- One of the two long sides of a solar module's frame, 1722 × 1134 × 35 mm. Positions run from the outer face, the front and mid-length.
- Holds a laminate 4.7 mm thick whose edge lies 3 mm inside the outer face, with at least 0.5 mm of silicone on each face.
- Cells start 17.25 mm in and mustn't be covered.
- Short rails meet it at 45° at both ends. A toothed key enters each end: 22.4 mm high, centred 21.15 mm from the front, 10.48 mm across its teeth, its outer side 1.3 mm in. The key has a 1 mm deep recess 22.8 to 28.3 mm from the rail's end, to lock into.
- M8 bolts: 24.5 mm in, at ±400 or ±600 mm. Earth screw, 4 mm: near either end.
- Loads: 5400 Pa on the front, when the glass also rests on roof rails; 2400 Pa from behind.
- Outdoors, −40 to +85 °C; water must drain. Black.
- 2,000,000 a year.

A constant section with a groove and a closed chamber, at this volume, is an extrusion: 6061-T6, mitred, black anodised and punched.

The 6 mm groove leaves 0.65 mm of silicone on each face. The lip is 13 mm wide, so it laps the glass by 10 mm and stays 4.25 mm clear of the cells.

Suction loads the lip with 2400 Pa × 0.567 m = 1.36 N/mm. Taken at the lip's edge, 12.35 mm from the middle of the 1.3 mm outer wall, this bends the wall at about 60 MPa.

The chamber is 10.4 × 22.7 mm, so the key's teeth bite by 0.08 mm. Near each end the inner wall is pressed 0.9 mm into the key's recess.

The rear flange is 35 mm wide because a 16 mm M8 washer reaches 32.5 mm in. Its slots are 9 × 14 mm, which gives the fitter play along the rail. Two 8 × 3 mm slots drain the chamber.

The model, in FreeCAD:

```python
"""Long rail."""

import math

import FreeCAD as App
import Part
from FreeCAD import Vector

WIDTH, HEIGHT = 1134, 1722
DEPTH = 35
LIP = 13
RAIL_WALL, LIP_T, GROOVE, FLANGE_T, RAIL_R = 1.3, 2.5, 6, 2.5, 0.4
LONG_FLANGE = 35
SLOT_L, SLOT_W, SLOT_ROWS, SLOT_XS = 14, 9, 1085, (-600, -400, 400, 600)  # for M8 bolts
EARTH_D, EARTH_X = 4, 800
DRAIN_L = 8
DRAIN_W = 3
DRAIN_FROM_END = 65
TOOTH_XS = (39, 35, 31, 27, 18, 14)
CRIMP_X, CRIMP_L, CRIMP_W, CRIMP_H = TOOTH_XS[3], 4, 10, 0.9
SLOT_Y = (WIDTH - SLOT_ROWS) / 2
CHAMBER_W, CHAMBER_H = LIP - 2 * RAIL_WALL, DEPTH - LIP_T - GROOVE - RAIL_WALL - FLANGE_T
CHAMBER_Z = DEPTH - FLANGE_T - CHAMBER_H / 2


def polygon_face(points):
    return Part.Face(Part.makePolygon(points + points[:1]))


def rail_section(flange):
    """Lip, groove for the laminate, closed chamber and rear flange."""
    outline = polygon_face([
        Vector(0, 0, 0),
        Vector(0, LIP, 0),
        Vector(0, LIP, LIP_T),
        Vector(0, RAIL_WALL, LIP_T),
        Vector(0, RAIL_WALL, LIP_T + GROOVE),
        Vector(0, LIP, LIP_T + GROOVE),
        Vector(0, LIP, DEPTH - FLANGE_T),
        Vector(0, flange, DEPTH - FLANGE_T),
        Vector(0, flange, DEPTH),
        Vector(0, 0, DEPTH),
    ])
    y0, y1 = RAIL_WALL, RAIL_WALL + CHAMBER_W
    z0, z1 = CHAMBER_Z - CHAMBER_H / 2, CHAMBER_Z + CHAMBER_H / 2
    chamber = polygon_face([Vector(0, y0, z0), Vector(0, y1, z0), Vector(0, y1, z1), Vector(0, y0, z1)])
    return outline.cut(chamber).Faces[0]


def mitred(section, length):
    run = section.translated(Vector(-length / 2, 0, 0)).extrude(Vector(length, 0, 0))
    run = run.makeFillet(RAIL_R, [e for e in run.Edges if e.BoundBox.XLength > length / 2])
    wedge = polygon_face([Vector(-length / 2, 0, 0), Vector(length / 2, 0, 0), Vector(0, length / 2, 0)])
    return run.common(wedge.extrude(Vector(0, 0, DEPTH)))


def flange_slot(x, y, length, width):
    """Slot along x, through the thickness of the flange."""
    r = width / 2
    a = length / 2 - r
    z = DEPTH - FLANGE_T
    p1, p2 = Vector(x - a, y - r, z), Vector(x + a, y - r, z)
    p3, p4 = Vector(x + a, y + r, z), Vector(x - a, y + r, z)
    wire = Part.Wire([
        Part.LineSegment(p1, p2).toShape(),
        Part.Arc(p2, Vector(x + a + r, y, z), p3).toShape(),
        Part.LineSegment(p3, p4).toShape(),
        Part.Arc(p4, Vector(x - a - r, y, z), p1).toShape(),
    ])
    return Part.Face(wire).extrude(Vector(0, 0, FLANGE_T))


def crimp(x, face):
    """Trapezoidal punch, its wide side on the given face of the inner wall."""
    x0 = x - CRIMP_L / 2
    wide = CRIMP_W / 2
    narrow = wide - CRIMP_H / math.tan(math.radians(20))
    profile = polygon_face([
        Vector(x0, face, CHAMBER_Z - wide),
        Vector(x0, face, CHAMBER_Z + wide),
        Vector(x0, face - CRIMP_H, CHAMBER_Z + narrow),
        Vector(x0, face - CRIMP_H, CHAMBER_Z - narrow),
    ])
    return profile.extrude(Vector(CRIMP_L, 0, 0))


def drained_rail(length, flange, crimped):
    rail = mitred(rail_section(flange), length)
    drain_x = length / 2 - DRAIN_FROM_END
    rail = rail.cut([flange_slot(x, LIP / 2, DRAIN_L, DRAIN_W) for x in (-drain_x, drain_x)])
    if crimped:  # with the mitres shut, the inner wall is punched in behind a tooth of each key
        x = length / 2 - RAIL_WALL - CRIMP_X + CRIMP_L / 2
        rail = rail.fuse([crimp(-x, LIP - RAIL_WALL), crimp(x, LIP - RAIL_WALL)]).removeSplitter()
        rail = rail.cut([crimp(-x, LIP), crimp(x, LIP)])
    return rail


crimped = True

rail = drained_rail(HEIGHT, LONG_FLANGE, crimped)
holes = [flange_slot(x, SLOT_Y, SLOT_L, SLOT_W) for x in SLOT_XS]
for x in (-EARTH_X, EARTH_X):
    holes.append(Part.makeCylinder(EARTH_D / 2, FLANGE_T, Vector(x, SLOT_Y, DEPTH - FLANGE_T)))

result = rail.cut(holes).removeSplitter()
Part.show(result)
```
